Upper half of a drone's folding arm, for rotors that turn anticlockwise from above; 120,000 a year. Datum: hinge axis, x toward the motor, y 90° anticlockwise from it, z above ground, mm.
- Hinge: tapered post, 5 across at z 23.5; the fork is free from z 23.5 to 34. The arm folds 130° clockwise. Open, it stops on a wall end at x −1, y 8.2 to 9.2.
- Cover: closes from below at z 28; 1.4 screws at (14, 0), (49.5, ±8.1).
- Motor: at x 48.5, base z 32.5, bell 17.6. Three M1.6 screws on a 9 circle, heads 4.2, 0.04 N m. Its plug, 6.6 x 1.7, passes inward.
- Detent pin: at x 6.5, body 5.6, nose 2.8 x 2.6, pushed up by 19 N.
- Wires: five, in a soft sleeve 1.6 x 4.6 at (15, 4.5), then round the post.
- Light board: x 26, back at z 26.4; hold it down.

Lift 1.4 N, reaction 13 mN m.

Wires, pin and light all have to go in from below, so the arm is an upturned tray with 1.0 mm walls. That also lets the mould open along the hinge axis. It is injection moulded in ABS.

The motor sits in a cup of 9.3 mm radius, which leaves 0.5 mm round the bell. Its seat is 1.3 mm thick. A screw at 0.04 N m pulls about 0.04/(0.2 x 0.0016) = 125 N. Spread under a 4.2 mm head round a 1.8 mm hole, that is 11 MPa, which ABS can bear. A window 7.6 mm wide lets the plug through, and two 3 mm holes pass the rotor's air.

At the hinge, a tapered bore matches the post with 0.2 mm of play. The detent pin runs in its own barrel, and only its nose fits through the roof. The eye's wall is open where the wires leave, over the whole fold. A lug at y 9 meets the wall end when the arm is open. Two small jaws grip the sleeve, and two posts hold the light board down.

The part in CadQuery (millimetres):

```python
"""Arm B."""

import math
import cadquery as cq

WALL = 1.0
DRAFT = 1.5
PIN_DRAFT = 0.6  # on posts, ribs and cores
PLAY = 0.2
ARM_LOW = 23.5
ARM_SEAM = 28
SEAM_Z = 34  # top of the free space in the fork
ARM_TOP = SEAM_Z - PLAY
ARM_L, ARM_R, ARM_EDGE = 48.5, 7.8, 1
FORK_SHUT = 1
LUG_Y = 9
LUG_L = 5.6
POST_D = 5
DETENT_R = 6.5
DETENT_RISE = 0.5
DETENT_D = 5.6
DETENT_Z = 25.8
NOSE_L = 2.8
NOSE_W = 2.6
NOSE_PLAY = 0.15
POD_R, POD_TOP, CUP_R = 10.8, 38, 9.3
SEAT_Z, SEAT_T = 32.5, 1.3  # the motor's seat
MARK_X, MARK_PITCH, PAD_X = 17, 4, 33  # raised bars and type pad on the arm
WIRE_Y = 4.5
SLEEVE_X = 15
SLEEVE_W = 1.6
SLEEVE_BITE = 0.15
COVER_WALL = 1.1
LEAD_WINDOW_W, CUP_VENT_D, CUP_VENT_R = 7.6, 3, 6.3  # in the floor of the motor's cup
LIGHT_X = 26
LIGHT_T = 0.8
LIGHT_Z = ARM_LOW + COVER_WALL + WALL
COVER_SCREWS = [(14, 0), (ARM_L + 1, 8.1), (ARM_L + 1, -8.1)]
MOUNT_R = 4.5
SMALL_PILOT = 1.1
SMALL_BOSS = 3.2


def slope(angle):
    return math.tan(math.radians(angle))


def oblong(x0, x1, y0, y1, radius=None):
    return [(x, y, radius) if radius else (x, y) for x, y in ((x0, y0), (x1, y0), (x1, y1), (x0, y1))]


def patch(x, y, width, length, radius=None):
    return oblong(x - width / 2, x + width / 2, y - length / 2, y + length / 2, radius)


def outline(corners, z=0, inset=0):
    """A closed line at height z, anticlockwise through the corners, moved inward by inset."""
    bends = []
    for before, here, after in zip(corners[-1:] + corners[:-1], corners, corners[1:] + corners[:1]):
        point = cq.Vector(*here[:2], z)
        come = (point - cq.Vector(*before[:2], z)).normalized()
        go = (cq.Vector(*after[:2], z) - point).normalized()
        turn = math.atan2(come.cross(go).z, come.dot(go))
        if abs(turn) < 1e-6:
            continue
        inward = cq.Vector(0, 0, 1).cross(come + go).normalized()
        point = point + inward * (inset / math.cos(turn / 2))
        radius = max(here[2] - math.copysign(1, turn) * inset, 0.3) if len(here) > 2 else 0
        run, rise = radius * math.tan(abs(turn) / 2), radius / math.cos(turn / 2) - radius
        bends.append((point - come * run, point + inward * math.copysign(rise, turn), point + go * run))
    edges = []
    for bend, following in zip(bends, bends[1:] + bends[:1]):
        if (bend[0] - bend[2]).Length > 1e-6:
            edges.append(cq.Edge.makeThreePointArc(*bend))
        if (bend[2] - following[0]).Length > 1e-6:
            edges.append(cq.Edge.makeLine(bend[2], following[0]))
    return cq.Wire.assembleEdges(edges)


def tiers(corners, *levels):
    """A solid through that outline at each (z, inset)."""
    return cq.Solid.makeLoft([outline(corners, z, inset) for z, inset in sorted(levels)], True)


def rib(corners, foot, tip, draft=PIN_DRAFT):
    """The outline at foot, narrowing toward tip; a negative draft widens it."""
    return tiers(corners, (foot, 0), (tip, abs(tip - foot) * slope(draft)))


def pin(at, d, foot, tip, draft=PIN_DRAFT):
    """A round post or core of diameter d at foot, narrowing toward tip."""
    height = abs(tip - foot)
    base, way = cq.Vector(*at, foot), cq.Vector(0, 0, math.copysign(1, tip - foot))
    if not draft:
        return cq.Solid.makeCylinder(d / 2, height, base, way)
    return cq.Solid.makeCone(d / 2, d / 2 - height * slope(draft), height, base, way)


def dish(corners, rim, floor, edge, wall=0):
    """A drafted tray from rim to floor with a chamfered edge. With wall: the room in it, which runs out past the rim."""
    way, lean = math.copysign(1, rim - floor), slope(DRAFT)
    past, knee = (0.4 + wall) * bool(wall), edge + wall * slope(22.5) if edge else wall
    side = wall + (abs(rim - floor) - knee) * lean
    levels = [(rim + way * past, wall - past * lean), (floor + way * knee, side)]
    if edge:
        levels.append((floor + way * wall, side + knee - wall))
    return tiers(corners, *levels)


def polar(radius, angle):
    return radius * math.cos(math.radians(angle)), radius * math.sin(math.radians(angle))


BEAM = oblong(-ARM_R, ARM_L + ARM_R, -ARM_R, ARM_R, ARM_R)
POD = patch(ARM_L, 0, 2 * POD_R, 2 * POD_R, POD_R)
MOTOR_SCREWS = [polar(MOUNT_R, angle) for angle in (0, 120, 240)]


def motor_cup():
    return pin((ARM_L, 0), 2 * CUP_R, SEAT_Z, POD_TOP + 1, -DRAFT)


def detent_slot():
    """Guides the detent's nose; its shoulder cannot pass, so that the cover shuts pin and spring into the arm."""
    return rib(patch(DETENT_R, 0, NOSE_L + NOSE_PLAY, NOSE_W + NOSE_PLAY, 0.3), ARM_TOP - WALL - 0.1, ARM_TOP + 1, 0)


def lead_window():
    """The motor's leads pass from its cup into the arm, plug first."""
    return rib(oblong(ARM_L - POD_R - 2, ARM_L - 5.5, -LEAD_WINDOW_W / 2, LEAD_WINDOW_W / 2), ARM_TOP - WALL, ARM_SEAM, -DRAFT)


def wire_mouth():
    """The eye is open where the wires leave it, from the open to the folded position."""
    mouth = [(0, 0), *[polar(2 * ARM_R, angle) for angle in (138, 190, 240, 292)]]
    return rib(mouth, ARM_TOP - WALL, ARM_SEAM - 1, -DRAFT)


def arm_room():
    return (
        cq.Workplane(obj=dish(BEAM, ARM_SEAM, ARM_TOP, ARM_EDGE, WALL))
        .cut(pin((ARM_L, 0), 2 * (CUP_R + WALL), SEAT_Z - SEAT_T * WALL, POD_TOP, 0))
        .union(dish(POD, ARM_SEAM, SEAT_Z - (SEAT_T - 1) * WALL, 0, WALL))
    )


def make_arm_b():
    under, barrel = ARM_TOP - WALL, DETENT_Z - DETENT_RISE
    inside = (
        cq.Workplane(obj=pin((0, 0), POST_D + PLAY + 2 * WALL, ARM_LOW + COVER_WALL, under + 0.3, -PIN_DRAFT))
        .union(pin((DETENT_R, 0), DETENT_D + PLAY + 2 * WALL, barrel, under + 0.3, -PIN_DRAFT))
        .union(pin(COVER_SCREWS[0], SMALL_BOSS, ARM_SEAM, under + 0.3, -DRAFT))
    )
    for x, y in COVER_SCREWS[1:]:
        boss = patch(x, y * 1.05, SMALL_BOSS, SMALL_BOSS + 0.6, SMALL_BOSS / 2)
        inside = inside.union(rib(boss, ARM_SEAM, SEAT_Z - 1, -DRAFT))
    for x, y in ((-4, 0), (6, -2.3)):  # hold the light board down
        inside = inside.union(pin((LIGHT_X + x, y), 1.6, LIGHT_Z + LIGHT_T, under + 0.3, -DRAFT))
    for way, reach in ((-1, 1.2), (1, 1.8)):  # two jaws bite into the wires' soft sleeve
        jaw = WIRE_Y + way * (SLEEVE_W / 2 - SLEEVE_BITE)
        inside = inside.union(rib(patch(SLEEVE_X + 2, jaw + way * reach / 2, 1.2, reach, 0.3), ARM_SEAM + 1, under + 0.1, 0))

    inner, front = ARM_R - WALL + PLAY, LUG_L - FORK_SHUT  # the open arm's lug bears on the end of the fork's long flank
    lug = [(-FORK_SHUT, inner), (front, inner), (front, ARM_R - PLAY), (FORK_SHUT, LUG_Y), (-FORK_SHUT, LUG_Y)]
    arm = (
        cq.Workplane(obj=dish(BEAM, ARM_SEAM, ARM_TOP, ARM_EDGE))
        .union(dish(POD, ARM_SEAM, POD_TOP, 0.3))
        .cut(arm_room())
        .cut(wire_mouth())
        .cut(lead_window())
        .cut(motor_cup())
        .union(inside)
        .union(rib(lug, ARM_SEAM, ARM_TOP - ARM_EDGE - PLAY))
    )

    bar = cq.Workplane("XY").rect(1.8, 4.6).extrude(0.25).edges("|Z").fillet(0.4).rotate((0, 0, 0), (0, 0, 1), -15)
    for k in range(3):
        arm = arm.union(bar.translate((MARK_X + k * MARK_PITCH, 0, ARM_TOP)))
    pad = cq.Workplane("XY").rect(4.2, 5).extrude(0.25).edges("|Z").fillet(0.4)
    arm = arm.union(pad.translate((PAD_X, 0, ARM_TOP)))

    arm = (
        arm.cut(pin((0, 0), POST_D + PLAY, ARM_LOW, ARM_TOP + 1))
        .cut(pin((DETENT_R, 0), DETENT_D + PLAY, barrel, under))
        .cut(detent_slot())
    )
    for at in COVER_SCREWS:
        arm = arm.cut(pin(at, SMALL_PILOT, ARM_SEAM, under, 0))

    mount = (  # the motor's mount: three M1.6 on a 9 mm circle
        cq.Workplane("XY", origin=(ARM_L, 0, SEAT_Z))
        .circle(2)
        .pushPoints(MOTOR_SCREWS)
        .circle(0.9)
        .pushPoints([polar(CUP_VENT_R, 45), polar(CUP_VENT_R, -45)])  # the rotor's air passes through the motor into the arm
        .circle(CUP_VENT_D / 2)
        .extrude(-SEAT_T)
    )
    return arm.cut(mount)


result = make_arm_b()
```
